A servo motor's encoder needs a spindle to join its glass code disc to the motor shaft. z = 0 is the shaft's end face, z to the rear.
- Shaft end: 1:10 taper, 6.0 mm across at the end and growing forward, with an M3 thread in it.
- Two bearings, 10 mm bore, fill z = -8.5 to 0. Their inner rings are 11.4 across at the face. They are bonded on under a 10 N push, which preloads the pair, and no fit may use up the clearance they are made with.
- Code disc: 30 outside, 14 bore, 1 thick, front face at z = 2. It is centred under a camera before it is bonded.
- The encoder's body leaves a 19.2 mm hole round the spindle up to z = 1.5.
- The M3 screw is 10 long, with a 5.5 mm head.
- The spindle must come off the shaft in service, with access from behind only.
- Up to 5000 rpm, and warm from the motor. 100,000 a year.

Taper, bearing seat and disc seat must run true to each other, so the hub is turned from bar with all three in one chucking. Stainless 420 doesn't rust beside the optics, and grows with heat much as glass does.

The bearing seat is 9.98 mm, which lets the inner rings slide on and be bonded. A press fit would use up their clearance. The taper could do the same, since only about 1.5 mm of wall lies between it and the seat at the front. The M3 screw is therefore limited to 0.5 N m.

An 11.4 mm shoulder stops the bearings and touches no more than the inner ring. Behind it an 18 mm flange carries the disc by its face. The collar inside the disc is 13.4 mm, so 0.3 mm all round is free for centring.

A 1:10 taper holds by friction once drawn up. The screw therefore passes through an M4 thread, and an M4 screw put in its place pushes the hub off.

The model, in build123d:

```python
"""Disc hub. The encoder's spindle. The screw draws it onto the shaft's taper, which centres it without play and carries its torque.

The solid's z = 0 is the hub's front end, 8.8 forward of the shaft's end face; z runs to the rear.
Names that end in _AT or _END are depths behind the motor's mounting face, where the shaft's end face lies at 82.
"""

from math import radians, tan
from build123d import *

FRAME_L, BRACKET_T = 69, 5
COVER_AT = FRAME_L + BRACKET_T
LEAD_IN = 0.5
EDGE = 0.3
SPIGOT_L = 4.5
GLUE = 0.02
SHAFT_END = 82
STUB_D = 6
STUB_TAPER = 1 / 10
SPRING_AT, SPRING_T = COVER_AT + SPIGOT_L, 0.3
BODY_T = 4
FOOT_H = 0.7
BODY_AT = SPRING_AT + SPRING_T + FOOT_H
RING_AT = BODY_AT + BODY_T
SPINDLE_BEARING, SPINDLE_AT, SPINDLE_SHIM = (10, 15, 4, 11.4), 73.5, (14.9, 13.4, 0.5)  # 6700; outside, bore and thickness of the shim between the outer rings
SPINDLE_END = SPINDLE_AT + 2 * SPINDLE_BEARING[2] + SPINDLE_SHIM[2]
POCKET_DEPTH = 2.7
RECEIVER_T = 1
RECEIVER_AT = RING_AT - POCKET_DEPTH
CHIP = (5, 4.6, 1.1)
MASK = (3.6, 3.2, 0.7)
DISC_GAP = 0.4
DISC_BORE = 14
DISC_AT = RECEIVER_AT + RECEIVER_T + CHIP[2] + MASK[2] + DISC_GAP
HUB_AT, HUB_END, HUB_FLANGE_D, HUB_FLANGE_T, HUB_DRILL = SPINDLE_AT - EDGE, 86, 18, 1.4, 5.5
HUB_D = DISC_BORE - 0.6  # the disc is bonded by its face alone, and this play is for centring it
JACK_THREAD = 4  # the hub's screw passes through it; in service a screw of this size pushes the hub off its taper


def slope(length, angle):
    return length * tan(radians(angle))


def turned(points):
    """A solid of revolution about z through (radius, z) points; a third size rounds that corner."""
    with BuildPart() as part:
        with BuildSketch(Plane.XZ) as profile:
            Polygon(*[point[:2] for point in points], align=None)
            for radius, z, blend in [point for point in points if len(point) == 3]:
                fillet(profile.vertices().sort_by_distance((radius, z, 0))[0], blend)
        revolve(axis=Axis.Z)
    return part.part


def stub_r(z):
    return (STUB_D + (SHAFT_END - z) * STUB_TAPER) / 2


HUB_L, HUB_SEAT, HUB_TAPER_L = HUB_END - HUB_AT, DISC_AT - HUB_AT, SHAFT_END + LEAD_IN - HUB_AT


def hub_outside():
    """(radius, z) from the front end to the disc's seat: bearing seat, shoulder, flange."""
    seat, shoulder, flange, stop = (SPINDLE_BEARING[0] - GLUE) / 2, SPINDLE_BEARING[3] / 2, HUB_FLANGE_D / 2, SPINDLE_END - HUB_AT
    return [(seat - EDGE, 0), (seat, EDGE), (seat, stop), (shoulder, stop), (shoulder, HUB_SEAT - HUB_FLANGE_T), (flange, HUB_SEAT - HUB_FLANGE_T), (flange, HUB_SEAT)]


def hub_taper():
    """(radius, z) from the mouth to the end of the taper, which lies past the shaft's end."""
    return [(stub_r(HUB_AT) + EDGE, 0), *[(stub_r(HUB_AT + z), z) for z in (EDGE, HUB_TAPER_L)]]


r, drill, hole, floor = HUB_D / 2, HUB_DRILL / 2, JACK_THREAD / 2, HUB_TAPER_L + LEAD_IN
with BuildPart() as part:
    add(turned([*hub_outside(), (r, HUB_SEAT), (r, HUB_L), (hole, HUB_L), (hole, floor + slope(drill - hole, 20)), (drill, floor), (drill, HUB_TAPER_L), *hub_taper()[::-1]]))

result = part.part
```
